The servo's output: last wheel and horn shaft. Datum z=0 is the lower bearing's underside; sizes in mm.

Bearings: 5×11×3 at z=0–3, and 6.35×12.7×3.175 from z=11.9. Both must slide off by hand.

The driving pinion is 11.0 away: 10 teeth, module 0.5, shift +0.45, z=5.7–9.6, reduction 3.4:1. On its axis a 14.8 wheel turns above z=9.6 and a 15.4 one at z=3.3–4.1. The housing's bore round the output is 18 from z=5.6 up to z=9.7, and 16 below that.

Horns have a 25-tooth, 5.9 spline and an M3 centre screw; the case's top is at z=16.9, the shaft may reach z=23.8. Into the lower end goes a sensor plug 3.75 across, with flats 2.95 apart, 3 long, pressed.

Load: 2.4 N m, taken as 96 N on a 25 mm horn, at up to 60 rpm. We build 50,000 yearly.

Wheel, shaft, spline and flatted socket in one piece suit metal injection moulding. The steel is 16MnCr5, case-hardened for the teeth, with both journals ground.

The wheel has 34 teeth and is 3.5 mm wide. At 8.5 mm pitch radius it takes 282 N, so with a form factor of 0.3 the roots see 282 / (3.5 x 0.5 x 0.3) = 540 MPa.

The journals are 4.99 and 6.34 mm, each 0.01 under its bearing, so they slide. A 6.2 mm shoulder rests on the lower inner ring. A 6.8 mm collar stops 0.15 short of the upper one and passes the wheel beside it by 0.18.

The spline is 4.3 mm long and ends at z = 21.7. Its 5.3 mm root round the M3 thread is the weakest section: 91 MPa in torsion at 2.4 N m. The socket is 3.7 mm with flats 2.9 apart, which leaves 0.65 mm of wall in the stub. A core hole runs on from it and hollows the thick hub.

CAD program (CadQuery, mm):

```python
"""Output gear."""

from math import acos, cos, degrees, pi, radians, sin, tan
import cadquery as cq

EDGE_R = 0.2
DECK_Z = 25.8
LEAD_IN = 0.3
STAND_OFF = 0.1
MODULE, TEETH, SHIFT = 0.5, 34, -0.45
ADDENDUM, PRESSURE_ANGLE, BACKLASH = 1, 20, 0.025
ROOT_FILLET = 0.25  # its height, in modules
TIP_D = MODULE * (TEETH + 2 * ADDENDUM + 2 * SHIFT)
ROOT_D = MODULE * (TEETH - 2.5 + 2 * SHIFT)

BUSH_PROUD = 0.2
WHEEL_1_T, WHEEL_2_T, WHEEL_3_T, OUTPUT_T = 0.8, 1, 1.9, 3.5
GEAR_3_L = 5.8
GEAR_GAP, END_PLAY = 0.3, 0.2
GEAR_1_L = WHEEL_1_T + WHEEL_2_T + 2 * GEAR_GAP
GEAR_1_Z = DECK_Z + BUSH_PROUD
GEAR_3_Z = GEAR_1_Z + GEAR_1_L
TRAIN_TOP = GEAR_3_Z + GEAR_3_L
UNDER_WHEEL_3 = TRAIN_TOP - WHEEL_3_T - GEAR_GAP  # the top of the output wheel
UPPER_BUSH_Z = TRAIN_TOP + END_PLAY
SPLINE_TEETH, SPLINE_D, SPLINE_ROOT_D, SPLINE_LAND = 25, 5.9, 5.3, 0.15
SPLINE_L, SPLINE_TOP = 4.3, 44.4
HORN_SCREW_D, HORN_SINK_D = 3, 3.6
HORN_THREAD_L, HORN_TAP_DRILL, HORN_HOLE_L = 7, 2.5, 8
UPPER_BEARING_BORE = 6.35  # R188 on a 1/4 inch journal
LOWER_BEARING_BORE, LOWER_BEARING_WIDTH = 5, 3  # 618/5
JOURNAL_FIT = 0.01  # the inner rings slide on, so that cover and output gear lift off by hand
UPPER_BEARING_Z, OUTPUT_Z = UPPER_BUSH_Z + BUSH_PROUD, DECK_Z - STAND_OFF - LOWER_BEARING_WIDTH
COLLAR_D, SHOULDER_D, SHAFT_PLAY = 6.8, 6.2, 0.15  # these meet the upper and the lower inner ring
CORE_HOLE_D, CORE_HOLE_L, HUB_R = 2.2, 9, 0.4
CORE_DRAFT = 1
SOCKET = (3.7, 2.9)
SOCKET_L = 3.2


def polar(r, angle):
    return r * cos(radians(angle)), r * sin(radians(angle))


def cone(bottom_r, top_r, height, z):
    """A cone that stands on height z."""
    return cq.Workplane(obj=cq.Solid.makeCone(bottom_r, top_r, height, cq.Vector(0, 0, z)))


def flatted(d, across):
    """A circle with two flats along x."""
    return cq.Sketch().circle(d / 2).rect(2 * d, across, mode="i")


def flank(inner, outer, count):
    """Radius and half angle of a tooth at count places along its involute."""
    pitch_r, angle = MODULE * TEETH / 2, radians(PRESSURE_ANGLE)
    base_r = pitch_r * cos(angle)
    thickness = MODULE * (pi / 2 + 2 * SHIFT * tan(angle)) - BACKLASH
    places = []
    for k in range(count):
        r = inner + (outer - inner) * k / (count - 1)
        roll = acos(min(1, base_r / r))
        places.append((r, degrees(thickness / (2 * pitch_r) + tan(angle) - angle - tan(roll) + roll)))
    return places


def teeth(z):
    """The wheel's outline at height z, with a tooth on +x and fully rounded roots."""
    root_r, step = ROOT_D / 2, 360 / TEETH
    side = flank(root_r + ROOT_FILLET * MODULE, TIP_D / 2, 7)
    (foot_r, foot_half), (tip_r, tip_half) = side[0], side[-1]
    outline = cq.Workplane("XY", origin=(0, 0, z)).moveTo(*polar(foot_r, -foot_half))
    for k in range(TEETH):
        mid = k * step
        outline = (
            outline.spline([polar(r, mid - half) for r, half in side[1:]], includeCurrent=True)
            .threePointArc(polar(tip_r, mid), polar(tip_r, mid + tip_half))
            .spline([polar(r, mid + half) for r, half in side[-2::-1]], includeCurrent=True)
            .threePointArc(polar(root_r, mid + step / 2), polar(foot_r, mid + step - foot_half))
        )
    return outline.close()


OUTPUT_H, OUTPUT_WHEEL_H = SPLINE_TOP - OUTPUT_Z, UNDER_WHEEL_3 - OUTPUT_T - OUTPUT_Z
COLLAR_H = UPPER_BEARING_Z - SHAFT_PLAY - OUTPUT_Z
JOURNAL_D, STUB_D = UPPER_BEARING_BORE - JOURNAL_FIT, LOWER_BEARING_BORE - JOURNAL_FIT

journal_r, spline_r, spline_z = JOURNAL_D / 2, SPLINE_D / 2, OUTPUT_H - SPLINE_L
step, land = 360 / SPLINE_TEETH, degrees(SPLINE_LAND / SPLINE_D)
tooth = [(SPLINE_ROOT_D / 2, land - step / 2), (spline_r, -land), (spline_r, land), (SPLINE_ROOT_D / 2, step / 2 - land)]
spline = (
    cq.Workplane("XY", origin=(0, 0, spline_z))
    .polyline([polar(r, k * step + angle) for k in range(SPLINE_TEETH) for r, angle in tooth])
    .close()
    .extrude(SPLINE_L)
    .intersect(cone(spline_r - EDGE_R + SPLINE_L, spline_r - EDGE_R, SPLINE_L, spline_z))
)

# Stub and shoulder for the lower bearing, collar and journal for the upper one
stub_r, shoulder_r, collar_r = STUB_D / 2, SHOULDER_D / 2, COLLAR_D / 2
shaft = (
    cq.Workplane("XZ")
    .polyline([
        (0, 0), (stub_r - LEAD_IN, 0), (stub_r, LEAD_IN), (stub_r, LOWER_BEARING_WIDTH),
        (shoulder_r, LOWER_BEARING_WIDTH), (shoulder_r, OUTPUT_WHEEL_H),
        (collar_r, OUTPUT_WHEEL_H), (collar_r, COLLAR_H),
        (journal_r, COLLAR_H), (journal_r, spline_z), (0, spline_z),
    ])
    .close()
    .revolve(360, (0, 0), (0, 1))
)
on_wheel = cq.selectors.BoxSelector(
    (-COLLAR_D, -COLLAR_D, OUTPUT_WHEEL_H - EDGE_R),
    (COLLAR_D, COLLAR_D, OUTPUT_WHEEL_H + OUTPUT_T + EDGE_R),
    boundingbox=True,
)
gear = (
    teeth(OUTPUT_WHEEL_H)
    .extrude(OUTPUT_T)
    .union(shaft)
    .edges("%CIRCLE")
    .edges(on_wheel)
    .filter(lambda edge: edge.IsClosed())
    .fillet(HUB_R)
    .union(spline)
    .union(cone(journal_r, SPLINE_ROOT_D / 2 - STAND_OFF, 2 * LEAD_IN, spline_z))  # the grooves run out into the journal
)

# The sensor key's socket, cored on into the hub
socket = cq.Workplane("XY").placeSketch(flatted(*SOCKET)).extrude(SOCKET_L)
core_l = CORE_HOLE_L - SOCKET_L
core = (
    cone(CORE_HOLE_D / 2, CORE_HOLE_D / 2 - core_l * tan(radians(CORE_DRAFT)), core_l, SOCKET_L)
    .faces(">Z")
    .edges()
    .fillet(LEAD_IN)
)
gear = gear.cut(socket).cut(core)

# M3 horn screw
gear = (
    gear.faces(">Z")
    .workplane(origin=(0, 0, OUTPUT_H))
    .cskHole(HORN_SCREW_D, HORN_SINK_D, 90, depth=HORN_THREAD_L)
    .faces(">Z")
    .workplane(origin=(0, 0, OUTPUT_H))
    .hole(HORN_TAP_DRILL, HORN_HOLE_L)
)

result = gear
```
